- Carries a coil's turns round the end of one stator tooth and insulates them from the steel.
- Datum: end face of the stack; the tooth lies along X from the motor axis.
- Tooth: 7 mm wide, free from X 26.5 to 40. The bore in front of it is 25 mm in radius and must stay open.
- The next teeth stand 30° away. The slot mouths between them are 2.4 mm wide, and the winding needle passes through them.
- Slot liners, 0.25 mm thick, stand 3 mm out of the stack on both sides of the tooth.
- Coil: 0.8 mm wire, built up 2 mm thick at the inner end and 5 mm at the outer end.
- A circuit board rests on the rear set, its near face at most 10.5 mm from the stack; a lead guide and the brake follow behind it.
- About 106 °C, mains voltage; flame rating V0.
- 480,000 a year, the same part for both ends.

The part is half a bobbin: a bridge for the wire with a flange at each end. Moulded glass-filled PBT, grade V0, meets the heat and flame demands, and the quantity fills a multi-cavity tool.

The bridge is 4 mm high, 1 mm above the liners' edges. Its long edges have a 0.8 mm radius, equal to the wire's diameter. At 6.9 mm wide it fits between the liners.

The liners' outer faces are 7.5 mm apart. A bridge 6.9 mm wide all the way up would stop 0.3 mm short of them on each side, and the wire would bend over the paper's edges. So the bridge has a lip over the liners, 7.5 mm wide and from 3.2 to 4 mm high, which carries the 0.8 mm radius. The mould parts at the lip's underside, and its lower half forms the faces below. There the bridge narrows toward the stack and the gap between the flanges widens; above the lip the gap widens upward.

The flanges are 1.2 mm thick and 9.5 mm high. The thickest part of the coil reaches 4 + 5 = 9 mm, so the board rests on plastic, not on wire. Their widths on the coil's side, 11.6 and 18.2 mm, just cover the coil's 11.5 and 17.5. With square ends and 11.8 mm wide, the inner flange would stand 0.4 mm into the slot mouths at its corners and leave the needle 1.7 of 2.4 mm. A needle for 0.8 mm wire, with a 1.1 mm bore and 0.3 mm walls, is already 1.7 mm thick. So the ends of this flange are bevelled along the mouth, from 11.6 mm wide at the coil to 11 at the bore, and the whole 2.4 mm stays open. The inner flange starts 25.25 mm from the axis and leaves the bore free.

A hollow under the bridge keeps its walls near 1.2 mm, like the flanges.

CAD program (FreeCAD, mm):

```python
"""Tooth insulator. The end of a bobbin. It stands on the tooth that lies along +X, between the cuffs of two slot liners."""

import math

import FreeCAD as App
import Part
from FreeCAD import Vector

DRAFT = 1
TOOTH_W = 7
SHOE_BACK = 26.5
SLOT_FLOOR = 40
LINER_T, LINER_CUFF = 0.25, 3
COIL_CORE_W = TOOTH_W + 2 * LINER_T
INSULATOR_WALL, INSULATOR_EDGE, INSULATOR_H, INSULATOR_PLAY = 1.2, 0.8, 9.5, 0.05
INSULATOR_LIP = LINER_CUFF + 0.2  # underside of the lip over the liners; the mould parts here
INSULATOR_CAP = INSULATOR_LIP + INSULATOR_EDGE
INSULATOR_BORE_W, INSULATOR_INNER_W, INSULATOR_OUTER_W = 11, 11.6, 18.2  # the inner flange at the bore and at the coil; the outer flange


def drafted(x, side, front, back, amount, angle=DRAFT):
    """An extrusion from the parting plane that narrows by its draft angle. Its profile is front wide at x - side and back wide at x + side."""
    slope = (back - front) / (4 * side)
    wires = []
    for height in (0, amount):
        inset = abs(height) * math.tan(math.radians(angle))
        s = side - inset
        middle = (front + back) / 4 - inset * math.hypot(1, slope)
        f, b = middle - slope * s, middle + slope * s
        z = INSULATOR_LIP + height
        wires.append(Part.makePolygon([
            Vector(x - s, -f, z), Vector(x + s, -b, z), Vector(x + s, b, z), Vector(x - s, f, z), Vector(x - s, -f, z),
        ]))
    return Part.makeLoft(wires, True, True)


def rounded_rectangle(x, z, length, width, radius):
    """A wire around (x, 0, z), parallel to XY."""
    dx, dy = length / 2 - radius, width / 2 - radius
    arcs = [
        Part.makeCircle(radius, Vector(x + i * dx, j * dy, z), Vector(0, 0, 1), start, start + 90)
        for i, j, start in ((1, 1, 0), (-1, 1, 90), (-1, -1, 180), (1, -1, 270))
    ]
    edges = []
    for arc, following in zip(arcs, arcs[1:] + arcs[:1]):
        edges += [arc, Part.makeLine(arc.Vertexes[-1].Point, following.Vertexes[0].Point)]
    return Part.Wire(edges)


def insulator_hollow():
    """What the mould's core leaves out under the insulator's cap."""
    wires = []
    for z in (0, INSULATOR_CAP - INSULATOR_WALL):
        inset = z * math.tan(math.radians(DRAFT))
        wires.append(rounded_rectangle(
            (SHOE_BACK + SLOT_FLOOR) / 2, z,
            SLOT_FLOOR - SHOE_BACK - 2 * inset,
            TOOTH_W - 2 * (INSULATOR_PLAY + INSULATOR_WALL) - 2 * inset,
            0.5 - inset,
        ))
    return Part.makeLoft(wires, True, True)


inner, outer = SHOE_BACK - INSULATOR_PLAY - INSULATOR_WALL / 2, SLOT_FLOOR + INSULATOR_PLAY + INSULATOR_WALL / 2
side = INSULATOR_WALL / 2

# Bridge and flanges narrow away from the parting plane
cap_w = TOOTH_W - 2 * INSULATOR_PLAY
cap = drafted((inner + outer) / 2, (outer - inner) / 2, cap_w, cap_w, -INSULATOR_LIP)

# The lip leads the wire over the liners' edges: the upper half of a slot, as wide as the coil's core
end = COIL_CORE_W / 2
flat = end - INSULATOR_EDGE
bend = INSULATOR_EDGE * math.sqrt(0.5)
right, left = Vector(inner, end, INSULATOR_LIP), Vector(inner, -end, INSULATOR_LIP)
top_right, top_left = Vector(inner, flat, INSULATOR_CAP), Vector(inner, -flat, INSULATOR_CAP)
profile = Part.Wire([
    Part.makeLine(left, right),
    Part.Arc(right, Vector(inner, flat + bend, INSULATOR_LIP + bend), top_right).toShape(),
    Part.makeLine(top_right, top_left),
    Part.Arc(top_left, Vector(inner, -flat - bend, INSULATOR_LIP + bend), left).toShape(),
])
lip = Part.Face(profile).extrude(Vector(outer - inner, 0, 0))

# The inner flange's ends are bevelled along the slot mouths, to let the winding needle pass
flanges = []
for x, front, back in ((inner, INSULATOR_BORE_W, INSULATOR_INNER_W), (outer, INSULATOR_OUTER_W, INSULATOR_OUTER_W)):
    for height in (INSULATOR_H - INSULATOR_LIP, -INSULATOR_LIP):
        flanges.append(drafted(x, side, front, back, height, 0.6))

insulator = cap.multiFuse([lip] + flanges).removeSplitter()
result = insulator.cut(insulator_hollow()).removeSplitter()
Part.show(result)
```
